- Shell of a 4 inch butterfly valve: 19.6 bar, tested at 30; water, glycol, steam at 160 °C. 3,000 a year.
- Datum: pipe axis and the stem's plane; front is minus. Millimetres.
- Pipe flanges: gasket faces 157.2 wide at −30 and +24; 5/8-11 bolts from each side, eight on a 190.5 circle astride the centre lines; rims 229; pipe bore 102.3.
- Stem: 16, upright, 1.5 left of the axis, ending 66 below. Bushes 18 × 15 start 50 below, 50 above and 110 above.
- Plug under the stem: DIN 906 taper, M20 × 1.5, 10 long, set in from 86 below.
- Disc: sphere of radius 50.5; back stops at −11.5 when shut. Hub with spacers: 98.85 tall.
- Seat: 113 wide, back at −11.5. Retainer: 146.3 wide, −30 to −15, eight M4 on 134.5.
- Packing: 25 wide, from 126 up; gland studs M8, 62 apart along the pipe.
- Bracket or actuator: at 148 up, four 3/8-16 on 82.55.
- Data plate: right of neck, four 2 mm rivets.

Pressure, heat and eight bolts from each side call for steel. Carbon steel, sand cast, is the cheap way to this shape. It parts in the stem's plane, with 1.5° of draft on the lugs and 2.5 mm of stock on the faces.

The lugs are 38 mm thick, so each side's bolts get up to 19 mm of thread. The thinnest outer wall, 5.4 mm outside the retainer's recess, sees 3.0 × 73.2 / 5.4 = 41 MPa in test. Inside, the seat's floor thins to 11.5 − 9 = 2.5 mm where it passes the 18 mm journals. Taken as a flat strip with all the test pressure on one side, it sees 3.0 × 18² / (2 × 2.5²) = 78 MPa; cast carbon steel yields at about 250 MPa.

The bore matches the pipe at 102.3 mm, with two flats 99 mm apart for the spacers. A stop stands 7 mm proud of its left wall and catches the disc's back.

Below the stem a 20 mm port takes a taper plug. It is wider than the 18 mm journals, so they can be reamed in line from below.

The top pad overhangs the pipe flanges. Its underside is 134 mm up and their rims reach 114.5 mm, which leaves room for both.

The part in FreeCAD (millimetres):

```python
"""Body."""

import math
import FreeCAD as App
import Part
from FreeCAD import Vector

BOLT_CIRCLE, BOLTS, BOLT_START = 190.5, 8, 22.5
BOLT_D = 15.875
FACE_D, FRONT, BACK = 157.2, -30, 24
DRAFT, RING_DRAFT, PAD_DRAFT, STOCK = 1.5, 3, 4, 2.5
RING_R, LUG_R, LUG_T = 84, 19, 38
EDGE_R, BLEND_R, CORNER_R = 3, 4, 6
SEAM_W, SEAM_H = 1.6, 0.4  # the parting seam round the lugs
NECK_W, NECK_SLOPE = 82, 28
PAD_W, PAD_L, PAD_R, PAD_UNDER_Z, PAD_Z = 85, 82, 10, 134, 148
PAD_CIRCLE = 82.55
PAD_THREAD = 9.525
RECESS_D = 146.4
RECESS_Y = -15
STEM_X = -1.5  # the second offset, which cams the disc off its seat
CHIN_Z = -86  # web round the stem bore's lower end
PLUG_D = 20
PORT_L = 13
WAY_D, WAY_FLAT_Z, WAY_CORNER = 102.3, 49.5, 11  # the bore of schedule 40 pipe, with flats for the thrust spacers
STOP_R, STOP_TIP, STOP_BACK = 12, -44, 12  # the disc's stop
JOURNAL_D = 18  # H7 seats for the bearings
BOX_D, BOX_Z = 25, 126  # stuffing box
SCREW_HOLE_L = 12.5
DISC_BACK = -11.5
SEAT_D = 113
SEAT_PLAY = 0.15
BREAK = 0.5
SCREW_CIRCLE = 134.5
SCREW_D = 4
STUD_SPAN = 62
STUD_D = 8
TAG_T = 0.5
TAG_UP = 11
TAG_DOWN = 35
RIVET_D = 2
RIVET_HOLE_L = 6.5
RIVET_SPAN = 30
RIVET_EDGE = 4
sin, cos, tan = (lambda degrees, f=f: f(math.radians(degrees)) for f in (math.sin, math.cos, math.tan))
TOP_LUG = Vector(sin(BOLT_START), 0, cos(BOLT_START)) * (BOLT_CIRCLE / 2)
SHOULDER = TOP_LUG + Vector(cos(NECK_SLOPE), 0, sin(NECK_SLOPE)) * LUG_R  # where the neck's slope leaves the lug
SEAT_BACK = DISC_BACK  # the pocket's floor is also the stop's face
SEAT_ROOM_D = SEAT_D + 2 * SEAT_PLAY
STUDS = [(0, -STUD_SPAN / 2), (0, STUD_SPAN / 2)]
ALONG_PIPE = Vector(0, 1, 0)
DOWN = Vector(0, 0, -1)


def knee(side):
    """Where the neck's slope turns upright."""
    x = NECK_W / 2 + side * STEM_X
    return Vector(side * x, 0, SHOULDER.z + (SHOULDER.x - x) / tan(NECK_SLOPE))


TAG_LEGS = [App.Rotation(), App.Rotation(Vector(0, 1, 0), -NECK_SLOPE)]
RIVETS = [
    (knee(1) + leg.multVec(Vector(TAG_T, y, along)), leg.multVec(Vector(-1, 0, 0)))
    for leg, along in zip(TAG_LEGS, (TAG_UP - RIVET_EDGE, RIVET_EDGE - TAG_DOWN))
    for y in (-RIVET_SPAN / 2, RIVET_SPAN / 2)
]


def trace(start, steps):
    """Edges from start through lines and arcs; each arc leaves tangent to the edge before it."""
    edges = []
    for kind, end in steps:
        if kind == "line":
            edges.append(Part.LineSegment(start, end).toShape())
        else:
            heading = edges[-1].tangentAt(edges[-1].LastParameter)
            chord = end - start
            lean = heading.dot(chord) / chord.Length
            middle = start + (heading * chord.Length + chord) * (0.5 / (1 + lean))
            edges.append(Part.Arc(start, middle, end).toShape())
        start = end
    return edges


def drafted(outline, height, angle):
    """A solid from y = 0 to -height that narrows; its outline runs from x toward z, with tangent arcs."""
    inset = height * tan(angle)
    rise = Vector(0, -height, 0)

    def inward(edge, at):
        return edge.tangentAt(at).cross(ALONG_PIPE)

    corners = []
    for before, after in zip(outline[-1:] + outline[:-1], outline):
        a = inward(before, before.LastParameter)
        b = inward(after, after.FirstParameter)
        corners.append(after.valueAt(after.FirstParameter) + (a + b) * (inset / (1 + a.dot(b))) + rise)

    narrow, sides = [], []
    for edge, start, end in zip(outline, corners, corners[1:] + corners[:1]):
        first, last = edge.FirstParameter, edge.LastParameter
        foot = edge.valueAt(first)
        if isinstance(edge.Curve, Part.Circle):
            half = (first + last) / 2
            middle = edge.valueAt(half) + inward(edge, half) * inset + rise
            narrow.append(Part.Arc(start, middle, end).toShape())
            slope = Part.LineSegment(foot, start).toShape()
            sides.append(slope.revolve(edge.Curve.Center, edge.Curve.Axis, math.degrees(last - first)))
        else:
            narrow.append(Part.LineSegment(start, end).toShape())
            sides.append(Part.Face(Part.makePolygon([foot, edge.valueAt(last), end, start, foot])))
    ends = [Part.Face(Part.Wire(outline)), Part.Face(Part.Wire(narrow))]
    return Part.Solid(Part.Shell(sides + ends))


def front_edges(shape):
    """The edges of the face with the lowest y."""
    return min(shape.Faces, key=lambda face: face.CenterOfMass.y).Edges


def both_halves(half):
    """The half together with its mirror image across y = 0."""
    return half.fuse(half.mirror(Vector(), ALONG_PIPE))


def bore(d, front, back, at=Vector()):
    """A cylinder along the pipe, from front to back."""
    return Part.makeCylinder(d / 2, back - front, at + Vector(0, front, 0), ALONG_PIPE)


def drill(d, depth, at, into, angle=118):
    """A blind hole, ending in the drill's point."""
    point = Part.makeCone(d / 2, 0, d / 2 / tan(angle / 2), at + into * depth, into)
    return Part.makeCylinder(d / 2, depth, at, into).fuse(point)


def pad_hole(d, x, y):
    """A hole through the pad, placed from the stem, with its edge broken."""
    at = Vector(STEM_X + x, y, PAD_Z)
    sink = Part.makeCone(d / 2 + BREAK, 0, d / 2 + BREAK, at, DOWN)
    return Part.makeCylinder(d / 2, PAD_Z - PAD_UNDER_Z, at, DOWN).fuse(sink)


def waterway():
    """The bore behind the seat, with its two flats and the disc's stop."""
    inner = WAY_D / 2 - WAY_CORNER
    on_bore = WAY_D / 2 / inner

    # centres of the corners at the flats
    flat_z = WAY_FLAT_Z - WAY_CORNER
    flat_x = math.sqrt(inner**2 - flat_z**2)

    # centres of the corners at the stop
    stop_x = STOP_TIP - STOP_R
    reach = STOP_R + WAY_CORNER
    corner_x = (stop_x**2 + inner**2 - reach**2) / (2 * stop_x)
    corner_z = math.sqrt(inner**2 - corner_x**2)
    touch_x = stop_x + (corner_x - stop_x) * STOP_R / reach
    touch_z = corner_z * STOP_R / reach

    outline = trace(
        Vector(flat_x, 0, WAY_FLAT_Z),
        [
            ("line", Vector(-flat_x, 0, WAY_FLAT_Z)),
            ("arc", Vector(-flat_x, 0, flat_z) * on_bore),
            ("arc", Vector(corner_x, 0, corner_z) * on_bore),
            ("arc", Vector(touch_x, 0, touch_z)),
            ("arc", Vector(touch_x, 0, -touch_z)),
            ("arc", Vector(corner_x, 0, -corner_z) * on_bore),
            ("arc", Vector(-flat_x, 0, -flat_z) * on_bore),
            ("arc", Vector(-flat_x, 0, -WAY_FLAT_Z)),
            ("line", Vector(flat_x, 0, -WAY_FLAT_Z)),
            ("arc", Vector(flat_x, 0, -flat_z) * on_bore),
            ("arc", Vector(flat_x, 0, flat_z) * on_bore),
            ("arc", Vector(flat_x, 0, WAY_FLAT_Z)),
        ],
    )
    way = Part.Face(Part.Wire(outline)).extrude(Vector(0, STOP_BACK - SEAT_BACK, 0))
    return way.translated(Vector(0, SEAT_BACK, 0))


def on_lug(lug, along, off):
    """A point along a lug's radius and off to its side."""
    a = BOLT_START + lug * 360 / BOLTS
    return Vector(along * cos(a) - off * sin(a), 0, along * sin(a) + off * cos(a))


def web_outline():
    """Ring, lugs and neck, with their inner corners rounded."""
    right, left, top = knee(1), knee(-1), PAD_Z - EDGE_R
    tip = BOLT_CIRCLE / 2

    # neck's corners
    turn = CORNER_R * tan(NECK_SLOPE / 2)
    down, out = turn * cos(NECK_SLOPE), turn * sin(NECK_SLOPE)

    # corners between lugs and ring
    root = math.sqrt((RING_R + CORNER_R) ** 2 - (LUG_R + CORNER_R) ** 2)
    on_ring = RING_R / (RING_R + CORNER_R)
    ring_along, ring_off = root * on_ring, (LUG_R + CORNER_R) * on_ring

    # corners between the lowest lugs and the chin
    chin_turn = CORNER_R * tan((90 - BOLT_START) / 2)
    chin_along = (-CHIN_Z - LUG_R * sin(BOLT_START)) / cos(BOLT_START)
    chin_x = chin_along * sin(BOLT_START) - LUG_R * cos(BOLT_START) - chin_turn

    start = Vector(right.x, 0, top)
    steps = [
        ("line", Vector(left.x, 0, top)),
        ("line", Vector(left.x, 0, left.z + turn)),
        ("arc", Vector(left.x - out, 0, left.z - down)),
        ("line", Vector(-SHOULDER.x, 0, SHOULDER.z)),
        ("arc", on_lug(2, tip, LUG_R)),
    ]
    for lug in range(3, BOLTS + 2):  # round the ring to the other top lug
        if lug == 6:
            steps += [
                ("line", on_lug(lug - 1, chin_along + chin_turn, LUG_R)),
                ("arc", Vector(-chin_x, 0, CHIN_Z)),
                ("line", Vector(chin_x, 0, CHIN_Z)),
                ("arc", on_lug(lug, chin_along + chin_turn, -LUG_R)),
            ]
        else:
            steps += [
                ("line", on_lug(lug - 1, root, LUG_R)),
                ("arc", on_lug(lug - 1, ring_along, ring_off)),
                ("arc", on_lug(lug, ring_along, -ring_off)),
                ("arc", on_lug(lug, root, -LUG_R)),
            ]
        end = SHOULDER if lug == BOLTS + 1 else on_lug(lug, tip, LUG_R)
        steps += [("line", on_lug(lug, tip, -LUG_R)), ("arc", end)]
    steps += [
        ("line", Vector(right.x + out, 0, right.z - down)),
        ("arc", Vector(right.x, 0, right.z + turn)),
        ("line", start),
    ]
    return trace(start, steps)


def body_casting(stock):
    """The body's outside as cast, parted at y = 0, with stock on the flange faces and the pad."""
    web = drafted(web_outline(), LUG_T / 2, DRAFT)
    rim = sorted(front_edges(web), key=lambda edge: edge.CenterOfMass.z)[:-1]  # all but the top
    casting = both_halves(web.makeFillet(EDGE_R, rim))

    # raised faces
    middle = FACE_D / 2 - FRONT * tan(RING_DRAFT)
    ends = [
        Vector(FACE_D / 2 + (FACE_D / 2 - middle) * stock / abs(y), y + math.copysign(stock, y), 0)
        for y in (FRONT, BACK)
    ]
    axis_start = Vector(0, FRONT - stock, 0)
    profile = Part.makePolygon(
        [axis_start, ends[0], Vector(middle, 0, 0), ends[1], Vector(0, BACK + stock, 0), axis_start]
    )
    raised = Part.Face(profile).revolve(Vector(), ALONG_PIPE, 360)
    casting = casting.fuse(raised)
    core = App.BoundBox(-1, FRONT, -1, 1, BACK, 1)
    circles = [edge for edge in casting.Edges if core.isInside(edge.CenterOfMass)]  # the full circles where they meet the web
    casting = casting.makeFillet(BLEND_R, circles)

    # parting seam on the lugs
    seams = []
    outer, inner, side = BOLT_CIRCLE / 2, BOLT_CIRCLE / 2 - 2 * LUG_R, LUG_R + SEAM_H
    for lug in range(BOLTS):
        start = on_lug(lug, inner, -side)
        slot = trace(
            start,
            [
                ("line", on_lug(lug, outer, -side)),
                ("arc", on_lug(lug, outer, side)),
                ("line", on_lug(lug, inner, side)),
                ("arc", start),
            ],
        )
        seams.append(both_halves(drafted(slot, SEAM_W / 2, 35)))

    # for the bracket or an actuator
    left, right, top = STEM_X - PAD_W / 2, STEM_X + PAD_W / 2, PAD_Z + 2 * stock
    start = Vector(left, 0, PAD_UNDER_Z)
    block = trace(
        start,
        [
            ("line", Vector(right, 0, PAD_UNDER_Z)),
            ("line", Vector(right, 0, top)),
            ("line", Vector(left, 0, top)),
            ("line", start),
        ],
    )
    pad = drafted(block, PAD_L / 2, PAD_DRAFT)
    upright = [edge for edge in front_edges(pad) if edge.BoundBox.ZLength > edge.BoundBox.XLength]
    pad = both_halves(pad.makeFillet(PAD_R, upright))

    # coves under the pad
    under = PAD_UNDER_Z + (LUG_T / 2 + BLEND_R) * tan(PAD_DRAFT)
    cove_y = LUG_T / 2 + BLEND_R
    cove_x, cove_l = STEM_X - (NECK_W / 2 - BLEND_R), NECK_W - 2 * BLEND_R
    coves = Part.makeBox(cove_l, 2 * cove_y, 2 * BLEND_R, Vector(cove_x, -cove_y, under - BLEND_R))
    for y in (-cove_y, cove_y):
        coves = coves.cut(
            Part.makeCylinder(BLEND_R + 0.1, cove_l, Vector(cove_x, y, under - BLEND_R), Vector(1, 0, 0))
        )
    return casting.multiFuse(seams).fuse(pad).fuse(coves)


body = (
    body_casting(STOCK)
    .cut(Part.makeBox(2 * PAD_W, 2 * PAD_L, 10 * STOCK, Vector(-PAD_W, -PAD_L, PAD_Z)))
    .cut(bore(2 * RING_R, FRONT - 2 * STOCK, FRONT))
    .cut(bore(2 * RING_R, BACK, BACK + 2 * STOCK))
    .cut(waterway())
    .cut(bore(WAY_D, STOP_BACK, BACK))
)

# retainer's recess, seat's pocket and flange bolts
body = (
    body.cut(bore(RECESS_D, FRONT, RECESS_Y))
    .cut(bore(SEAT_ROOM_D, FRONT, SEAT_BACK))
    .cut([bore(BOLT_D, FRONT, BACK, on_lug(lug, BOLT_CIRCLE / 2, 0)) for lug in range(BOLTS)])
    .cut(
        [
            drill(SCREW_D, SCREW_HOLE_L, on_lug(lug, SCREW_CIRCLE / 2, 0) + Vector(0, RECESS_Y, 0), ALONG_PIPE)
            for lug in range(BOLTS)
        ]
    )
)

# journals, stuffing box and the pad's tapped holes
body = body.cut(Part.makeCylinder(JOURNAL_D / 2, 2 * PAD_Z, Vector(STEM_X, 0, -PAD_Z)))
body = body.cut(Part.makeCylinder(BOX_D / 2, PAD_Z - BOX_Z, Vector(STEM_X, 0, BOX_Z)))
for a in (45, 135, 225, 315):
    body = body.cut(pad_hole(PAD_THREAD, PAD_CIRCLE / 2 * cos(a), PAD_CIRCLE / 2 * sin(a)))
for x, y in STUDS:
    body = body.cut(pad_hole(STUD_D, x, y))

# the plug's port
body = body.cut(Part.makeCylinder(PLUG_D / 2, PORT_L, Vector(STEM_X, 0, CHIN_Z)))

for place, into in RIVETS:
    body = body.cut(drill(RIVET_D, RIVET_HOLE_L, place, into))

result = body.removeSplitter()
Part.show(result)
```
